- Closes the front end of a filling machine's base and carries two operator controls.
- Datum: middle of the base's lower edge, 3 mm inside its front end; z up, y inward.
- Base: an inverted trough of 1.2 mm sheet, 267.6 mm wide and 142.8 high inside. Its walls are straight up to z 116.8, then round into the top with a 26 mm inner radius.
- M5 screws come through each wall at y 17, z 12 and z 108. They need threads inside, where no spanner reaches.
- The lower screws also hold the base to its stand, with up to 394 N each.
- Controls: a stop button and a selector, both for 22 mm holes, at x ±98, z 100. The stop button may be struck hard.
- The panel must come off from the front.
- Wiped with wet cloths; 10 to 35 °C.
- Make 300 a year.

The panel has to fill an end with round shoulders, yet be screwed to straight walls. I cut it from 1.2 mm 304 sheet by laser and fold two side flanges inward, 50 mm deep.

The flanges end at z 116, just below where the base's walls begin to curve, because a flat flange can't follow the roll. Above that the face alone continues. It is 3 mm narrower on each side, has 25 mm corners and stops 0.5 mm under the top, so it stays clear of the rounded shoulders.

Each flange has two 5.5 mm holes with M5 nuts welded behind them, so the screws go in from outside. If one flange took all 394 N at its lower screw, the pressure in the hole would be 394 / (5 · 1.2) = 66 MPa, which the sheet stands.

The control holes are 22.3 mm. Their centres lie 36 mm from the flanges, so the folds stiffen the sheet where the stop button is struck.

The model, in FreeCAD:

```python
"""Front panel."""

import FreeCAD as App
import Part
from FreeCAD import Vector

FILLER_X = -140
STAND_YS = (648, 1728)
BASE_Y, BASE_L, BASE_W, BASE_Z, BASE_H, BASE_R = 628, 1142, 270, 768, 144, 26
BASE_T, PANEL_INSET, PANEL_FLANGE = 1.2, 3, 50
BASE_END = BASE_Y + BASE_L
TAB_SCREW_Z = 780
PANEL_SCREW_Z = 876
FRONT_SWITCHES, FRONT_SWITCH_Z = 196, 868
BUTTON_HOLE = 22.3
RIGHT = Vector(1, 0, 0)
REAR = Vector(0, 1, 0)
SIDES = (-1, 1)


def block(width, y0, y1, height):
    """A box that stands on z = 0, centred on x = 0."""
    return Part.makeBox(width, y1 - y0, height, Vector(-width / 2, y0, 0))


def drill(shape, d, depth, way, places):
    """Holes that go in along way from each place."""
    return shape.cut([Part.makeCylinder(d / 2, depth, place, way) for place in places])


def folded(width, flange, height, thickness, radius):
    """A sheet with a flange folded back at either side; radius is the inner one."""
    outer = block(width, 0, flange, height)
    inner = block(width - 2 * thickness, thickness, flange + 10, height)
    rounded = []
    for body, y, r in ((outer, 0, radius + thickness), (inner, thickness, radius)):
        edges = [e for e in body.Edges
                 if e.BoundBox.ZLength > height / 2 and abs(e.CenterOfMass.y - y) < 0.01]
        rounded.append(body.makeFillet(r, edges))
    return rounded[0].cut(rounded[1])


PANEL_YS = (BASE_Y + PANEL_INSET, BASE_END - PANEL_INSET)
FRONT_SWITCH_HOLES = [(FILLER_X + k * FRONT_SWITCHES / 2, FRONT_SWITCH_Z) for k in SIDES]
screw_y = STAND_YS[0] - PANEL_YS[0]
holes = [(BUTTON_HOLE, FRONT_SWITCH_HOLES)]

half, flange_h = BASE_W / 2 - BASE_T, BASE_H - BASE_R - 2
panel = folded(2 * half, PANEL_FLANGE, BASE_H, BASE_T, BASE_T)

top = BASE_H - BASE_T - 0.5
outline = block(2 * half - 6, -PANEL_FLANGE, 2 * PANEL_FLANGE, top)
corners = [e for e in outline.Edges
           if e.BoundBox.YLength > PANEL_FLANGE and abs(e.CenterOfMass.z - top) < 0.01]
outline = outline.makeFillet(BASE_R - 1, corners)
outline = outline.fuse(block(BASE_W, -PANEL_FLANGE, 2 * PANEL_FLANGE, flange_h)).removeSplitter()
panel = panel.common(outline)

panel = drill(panel, 5.5, 2 * half, -RIGHT,
              [Vector(half, screw_y, z - BASE_Z) for z in (TAB_SCREW_Z, PANEL_SCREW_Z)])
for d, places in holes:
    panel = drill(panel, d, BASE_T, REAR, [Vector(x - FILLER_X, 0, z - BASE_Z) for x, z in places])

result = panel.removeSplitter()
Part.show(result)
```
